A wafer prober's monitor and keyboard tray hang on a hand-swung arm. This link joins the arm's elbow to the tray; 150 a year.

Datum: elbow axis, at the link's underside. Angles run anticlockwise from the line to the tray's axis, seen from above.

- Elbow: a 20 mm pin rises 40 mm, in a bush 24 x 40 mm, flange below.
- Tray: parallel axis at 205 mm. Its 20 mm pivot hangs from a face 50.5 mm up, in two bushes 24 x 10 mm, 39 mm over their 1.5 mm flanges. The 32 mm end cap must stay inside the link.
- Stop pins, 6 mm, at 19.5 mm radius: the elbow's rises to 4.5 mm and sweeps 54° to 199°; the tray's reaches down to 44.5 mm and sweeps 181° to 286°.
- An M6 x 20 clamp lever locks the tray's pivot.
- Load: 10 kg (estimate), up to 355 mm from the elbow.
- Hide 10 mm of cables in clips 15.5 mm high, laid in from below.

Two parallel pivots, two stops and a hidden cable run fit into one bar, milled from 6061-T6 and painted. At 150 a year a die-casting mould isn't worth its cost.

The bar is 52 mm wide and 49 mm high, which with the 1.5 mm flange brings the tray's face to 50.5 mm. Both bush seats are bored from below in one set-up, which keeps the axes parallel. The elbow's bore stops 7 mm under the top and so covers the pin. At the tray's end a recess 36 mm wide and 13 mm deep takes in the cap.

A channel 32 mm wide and 37 mm deep, open below, holds the cables and their clips. It leaves 10 mm walls and a 12 mm roof. At its elbow end the load gives 98 x 325 x 29.7/295,000 = 3 N/mm², so strength doesn't decide these walls.

Arc grooves 6.2 mm wide and 5.5 mm deep end where the stop pins must halt. The clamp's thread enters midway between the tray's bushes, so its tip meets the bare pivot.

CAD program (FreeCAD, mm):

```python
"""Upper link."""

import math

import FreeCAD as App
import Part
from FreeCAD import Vector

TIGHT = 0.02  # off the bore for a pressed pin or bush
UP = Vector(0, 0, 1)
PY = Vector(0, 1, 0)


def polar(radius, angle):
    return Vector(radius * math.cos(math.radians(angle)), radius * math.sin(math.radians(angle)), 0)


def bore(d, span, x=0):
    return Part.makeCylinder(d / 2, span[1] - span[0], Vector(x, 0, span[0]))


def arc_groove(wide, radius, middle, turn, span):
    """An arc in which a stop pin at the angle middle would let the piece turn through a range."""
    start, end = middle - turn[1], middle - turn[0]
    half = (start + end) / 2
    inner, outer = radius - wide / 2, radius + wide / 2
    start_tip = polar(radius, start) + polar(wide / 2, start - 90)
    end_tip = polar(radius, end) + polar(wide / 2, end + 90)
    arcs = [
        Part.Arc(polar(outer, start), polar(outer, half), polar(outer, end)),
        Part.Arc(polar(outer, end), end_tip, polar(inner, end)),
        Part.Arc(polar(inner, end), polar(inner, half), polar(inner, start)),
        Part.Arc(polar(inner, start), start_tip, polar(outer, start)),
    ]
    face = Part.Face(Part.Wire([arc.toShape() for arc in arcs]))
    return face.translated(Vector(0, 0, span[0])).extrude(Vector(0, 0, span[1] - span[0]))


LINK_L, LINK_W, LINK_R = 205, 52, 3
UPPER_LINK_H = 49
UPPER_HEADING, TRAY_HEADING = 171, 20
ELBOW_TURN = (-100, 45)
SWIVEL_TURN = (-15, 90)
PIVOT_D, PIVOT_SPAN, BUSH_FLANGE = 20, 36, 1.5
ELBOW_BUSH_L = 40
CHANNEL_W = 32
ELBOW_STOP = (19.5, 99)
SWIVEL_STOP = (19.5, -13)
STOP_PIN_D, STOP_PIN_IN = 6, 4.5  # how far they stand in their grooves
STOP_GROOVE_W, STOP_GROOVE_H = STOP_PIN_D + 0.2, STOP_PIN_IN + 1
SWIVEL_AT = App.Placement(Vector(LINK_L, 0, UPPER_LINK_H + BUSH_FLANGE), App.Rotation(UP, TRAY_HEADING - UPPER_HEADING))
CLAMP_AT = Vector(LINK_L, PIVOT_D / 2 - 0.02, UPPER_LINK_H - PIVOT_SPAN / 2)

r = LINK_W / 2
outline = Part.Wire([
    Part.LineSegment(Vector(0, -r, 0), Vector(LINK_L, -r, 0)).toShape(),
    Part.Arc(Vector(LINK_L, -r, 0), Vector(LINK_L + r, 0, 0), Vector(LINK_L, r, 0)).toShape(),
    Part.LineSegment(Vector(LINK_L, r, 0), Vector(0, r, 0)).toShape(),
    Part.Arc(Vector(0, r, 0), Vector(-r, 0, 0), Vector(0, -r, 0)).toShape(),
])
link = Part.Face(outline).extrude(Vector(0, 0, UPPER_LINK_H))
link = link.makeFillet(LINK_R, [e for e in link.Edges if e.CenterOfMass.z > UPPER_LINK_H - 0.01])

# cable channel
channel = Part.makeBox(LINK_L - 28 - 30, CHANNEL_W, UPPER_LINK_H - 12, Vector(30, -CHANNEL_W / 2, 0))
channel = channel.makeFillet(8, [e for e in channel.Edges if e.BoundBox.ZLength > 1])

swivel_groove = arc_groove(
    STOP_GROOVE_W, *SWIVEL_STOP, [-turn for turn in SWIVEL_TURN[::-1]], (-BUSH_FLANGE - STOP_GROOVE_H, 0)
)

for tool in (
    bore(PIVOT_D + 4 - TIGHT, (0, ELBOW_BUSH_L + 2)),
    channel,
    bore(PIVOT_D + 4 - TIGHT, (0, UPPER_LINK_H), LINK_L),
    bore(36, (0, UPPER_LINK_H - PIVOT_SPAN), LINK_L),  # room for the cap
    arc_groove(STOP_GROOVE_W, *ELBOW_STOP, ELBOW_TURN, (0, STOP_GROOVE_H)),
    swivel_groove.transformed(SWIVEL_AT.toMatrix()),
    Part.makeCylinder(6 / 2, LINK_W, CLAMP_AT, PY),  # M6
):
    link = link.cut(tool)

result = link.removeSplitter()
Part.show(result)
```
